When a carton gripper opens its jaws, an air cylinder presses this piece down on the cartons so that they stay put. It hangs under a foot block, 90 × 60 mm, on the cylinder's guided rod. Two M6 threads enter the block from below, 44 mm apart along its 60 mm side and centred on the rod. The cartons lie to one side: contact must reach from near the block to at least 400 mm from the rod, in the direction of the screws. The push is at most 125 N and may all land at the far end. Each gripper needs one, so 1,000 a year in small lots, and its weight counts against the robot's payload. Hands come near it.

A plain flat bar does this job. I saw it from 50 × 15 mm aluminium 6061-T6, 480 mm long, and drill two 6.6 mm holes; small lots need no tool.

The bar runs from 30 mm behind the rod, flush with the block's edge, to 450 mm in front. With 125 N at the tip, the section through the nearer hole sees 125 × 428 = 53 N m. Less the hole, that is about 33 MPa. The tip gives by some 3 mm, which cardboard does not notice.

The 50 mm width spreads the push over the carton's top. All twelve outer edges are broken by 0.5 mm, for hands and for the cardboard. To break only those round the two broad faces would leave the four upright edges at the bar's corners sharp, where a hand can meet them.

The model, in CadQuery:

```python
"""Pusher bar. The origin is the middle of its underside; the rod's axis is at y = 210, the block sits on top, and the cartons lie towards -y."""

import cadquery as cq

EDGE_BREAK = 0.5
PUSHER_BAR = (50, 480, 15)
BAR_OFFSET, BAR_PITCH = 210, 44

result = (
    cq.Workplane("XY")
    .box(*PUSHER_BAR, centered=(True, True, False))
    .edges()
    .chamfer(EDGE_BREAK)  # the upright ones too, which a hand can meet
    .faces(">Z")
    .workplane(origin=(0, BAR_OFFSET, PUSHER_BAR[2]))
    .rarray(1, BAR_PITCH, 1, 2)
    .hole(6.6)
)
```
